- Purpose: to lock a motor carrier down on three posts of a toy, so that shaking can't lift it.
- Datum: the carrier's flat top, on the first post's axis.
- Post pins come up at (0, 0), (-24.6, 0) and (0, -24.6) mm. Each is split, with a 5.3 mm neck and two barbs that catch at z 3.5 mm and end at z 5.3. The barbs are 6.2 mm across, and 5.5 when pressed together.
- Neighbours: a motor cover, 20.4 mm across, at (18.5, 0); a spinning wheel from z 15.5 up.
- Load: up to about 5 N up and down on one post, 49 to 63 times a second.
- A child presses it on by hand and can pull it off.
- 20,000 a year.

Three separate caps would do the locking, but a child would lose them. One piece holds all three at their pitch, and it can be pressed on one post after another.

It is moulded in ABS. Each post gets a round boss, 11.6 mm across and 6 mm high, with a rounded top edge. That covers the barbs' tips at 5.3 mm and stays well clear of the motor cover and the wheel. Two bars, 2 mm wide and 3 mm high, join the bosses in an L.

Inside each boss a tapered mouth squeezes the split pin into a 5.5 mm throat. The throat ends at 3.5 mm, and there the bore widens by 0.55 mm all round so that the barbs can spread. The bore is open at the top. That lets a pin from each half of the mould meet at the throat's end, so the undercut needs no slide.

CAD program (CadQuery, mm):

```python
"""Mast connector. It snaps on to the three masts and keeps the clamp down on their collars."""

import math
import cadquery as cq

GRID = 11  # pitch of the plate's holes
PIN_D = 6.5  # mast pins
HAND_PRESS = 0.03  # interference on the diameter of a fit that the child pushes together; a shoulder and a barb locate each of these
TAPER = 0.8  # degrees, of the pins' sockets and of the throat here, so that they draw
SEAT = 2.5  # the pin size is straight over this length from the root, and tapers from there on
BARB = 0.35
BARB_PLAY = 0.2
WALL_DRAFT = 1
MASTS = [(GRID, 4 * GRID), (-GRID, 3 * GRID), (2 * GRID, 2 * GRID)]
CLAMP_H = 10.5
MAST_SPAN = math.dist(*MASTS[:2])
MAST_PLACES = [(0, 0), (-MAST_SPAN, 0), (0, -MAST_SPAN)]  # from the first mast, with x along the clamp
PIN_CATCH_D = 5.5
PIN_CATCH_AT = 14
CONNECTOR_D, CONNECTOR_H, CONNECTOR_BAR, CONNECTOR_R = 11.6, 6, 2, 1.5


def lean(height, degrees):
    return height * math.tan(math.radians(degrees))


def turned(*outline):
    """A solid of revolution about z from (radius, z) corners."""
    return cq.Workplane("XZ").polyline(outline).close().revolve(360, (0, 0, 0), (0, 1, 0))


def pin_radius(along):
    """The kit's pin size, which the sockets follow: straight at the root, and tapered from there on."""
    return PIN_D / 2 - lean(max(along - SEAT, 0), TAPER)


def pin_catch(length):
    """The bore that follows a pin's socket, from z = 0 up: a lead-in, a throat, and the room where the barbs spread."""
    r, throat, step = PIN_CATCH_D / 2, PIN_CATCH_AT - CLAMP_H, BARB + BARB_PLAY
    mouth = pin_radius(CLAMP_H) - HAND_PRESS / 2
    return turned((0, 0), (mouth, 0), (r + lean(throat - 2 * BARB, TAPER), 2 * BARB), (r, throat), (r + step, throat + step),
                  (r + step + lean(length - throat - step, WALL_DRAFT), length), (0, length))


post = (
    turned((0, 0), (CONNECTOR_D / 2, 0), (CONNECTOR_D / 2 - lean(CONNECTOR_H, 2 * WALL_DRAFT), CONNECTOR_H), (0, CONNECTOR_H))
    .faces(">Z")
    .edges()
    .fillet(CONNECTOR_R)
)
bar = (
    cq.Workplane("XY")
    .center(-MAST_SPAN / 2, 0)
    .rect(MAST_SPAN, CONNECTOR_BAR)
    .extrude(CONNECTOR_H / 2, taper=WALL_DRAFT)
)
catch = pin_catch(CONNECTOR_H)

connector = bar.union(bar.rotate((0, 0, 0), (0, 0, 1), 90))
for x, y in MAST_PLACES:
    connector = connector.union(post.translate((x, y, 0)))
for x, y in MAST_PLACES:
    connector = connector.cut(catch.translate((x, y, 0)))

result = connector
```
